Please design the separator that keeps two gear discs, and the loose rollers in their bores, from touching each other.

All sizes are from the main axis. The discs' facing sides are 0.4 mm apart. Both discs circle at 0.5 mm radius, 3,000 times a minute, in opposite phase. Each disc's rollers fill the ring between 10 and 16 mm diameter about the disc's own axis. Eight pins of 3.998 mm on a 23.5 mm circle pass through the gap and can hold the part. Fixed rollers leave a 32 mm circle free outside. At assembly the part must slide over a shaft whose cams sweep 11 mm.

Axial load is only stray drift, and grease is present. One per reducer, 1,000 a year.

With 0.4 mm between the discs, a 0.3 mm plate leaves 0.05 mm at each face. Hardened and polished spring strip comes at that thickness, so the part only needs laser cutting and tumbling. A turned and ground washer this thin would cost more and be hard to hold flat.

The discs rub on it slowly, at 0.5 mm x 314 rad/s = 0.16 m/s. The roller ends run faster, but press only with stray drift.

The 11.6 mm bore passes the 11 mm cams and still covers at least 1.5 mm of each roller's end, even where the roller ring swings inward. Eight 4.3 mm holes let the pins carry the plate round with 0.15 mm of clearance. The outside is 30 mm, 1 mm clear of the fixed rollers, and 1.1 mm of strip remains outside each hole.

The part in build123d (millimetres):

```python
"""Thrust plate. Turns with the carrier, and keeps the discs and their rollers apart."""

from build123d import *

PLATE_D, PLATE_BORE, PLATE_HOLE_D, PLATE_T = 30, 11.6, 4.3, 0.3
CARRIER_PINS, CARRIER_PCD = 8, 23.5
STANDING = (Align.CENTER, Align.CENTER, Align.MIN)

with BuildPart() as plate:
    Cylinder(PLATE_D / 2, PLATE_T, align=STANDING)
    Hole(PLATE_BORE / 2)
    with PolarLocations(CARRIER_PCD / 2, CARRIER_PINS):
        Hole(PLATE_HOLE_D / 2)

result = plate.part
```
